Opposite its reducer, a robot's elbow hangs on a bearing, and this piece holds that bearing from the arm's cheek. All distances are from the joint's middle plane along its axis. The bearing is 40 mm in the bore and 7 wide, pressed into the elbow with its outer face at 62. The cheek runs from 65 to 72, with a 44 mm bore and four M4 threads on a 56 mm circle in its outer face. The piece has to go in from outside after the elbow is in place. A cable bundle 25 mm across passes along the axis and twists there as the joint swings through 263°. Side load: at most 4 kN, if the whole peak torque of the base (395 N m) acts across bearings 100 mm apart. 800 a year.

Everything is round about one axis, so it is turned from C45 bar, drilled and blackened.

Three steps follow the way in. A seat of 39.985 mm slides into the bearing's inner ring, since the outer ring is already pressed. A pilot of 43.95 mm centres the piece in the cheek. A flange of 66 by 4 mm takes the four screws. The shoulder stops 0.3 mm short of the bearing, so that the joint is located endwise by its reducer alone.

The cables set the bore: 32 mm leaves 3.5 mm round the bundle. That makes the wall 4 mm at the bearing seat. The load acts at the bearing's middle, 6.5 mm from the cheek, so 4 kN bends the tube with 26 N m there, or about 7 MPa. Steel is hardly stressed, and wears well under a ring that may creep.

The part in CadQuery (millimetres):

```python
"""J3 trunnion."""

import cadquery as cq

EDGE = 0.4  # chamfers on turned pieces
PILOT_PLAY = 0.05
TRUNNION_PLAY = 0.015
BEARING_FLOAT = 0.3  # between a support bearing and its trunnion's shoulder
CLEARANCE = 4.5  # for an M4 screw
BEARING_BORE, BEARING_WIDTH = 40, 7  # 6808
HALF, PAD, FLANGE = 62, 72, 4
TRUNNION_PCD, TRUNNION_SCREW = 56, 4
SHOULDER_STEP = 4  # a shoulder's diameter differs by this from the bearing ring that it locates

# Carries the support bearing from the far cheek. z runs from the joint's middle.
start = HALF - BEARING_WIDTH
shoulder = HALF + BEARING_FLOAT
top = PAD + FLANGE

seat_r = (BEARING_BORE - TRUNNION_PLAY) / 2
pilot_r = (BEARING_BORE + SHOULDER_STEP - PILOT_PLAY) / 2
flange_r = (TRUNNION_PCD + 2.5 * TRUNNION_SCREW) / 2
bore_r = (BEARING_BORE - 8) / 2

# Half section (radius, z), every open edge chamfered
half_section = [
    (seat_r - EDGE, start),
    (seat_r, start + EDGE),
    (seat_r, shoulder),
    (pilot_r - EDGE, shoulder),
    (pilot_r, shoulder + EDGE),
    (pilot_r, PAD),
    (flange_r - EDGE, PAD),
    (flange_r, PAD + EDGE),
    (flange_r, top - EDGE),
    (flange_r - EDGE, top),
    (bore_r + EDGE, top),
    (bore_r, top - EDGE),
    (bore_r, start + EDGE),
    (bore_r + EDGE, start),
]

result = (
    cq.Workplane("XZ")
    .polyline(half_section)
    .close()
    .revolve(360, (0, 0, 0), (0, 1, 0))
    # flange screws
    .faces(">Z")
    .workplane(origin=(0, 0, top))
    .polarArray(TRUNNION_PCD / 2, 45, 360, 4)
    .hole(CLEARANCE)
)
```
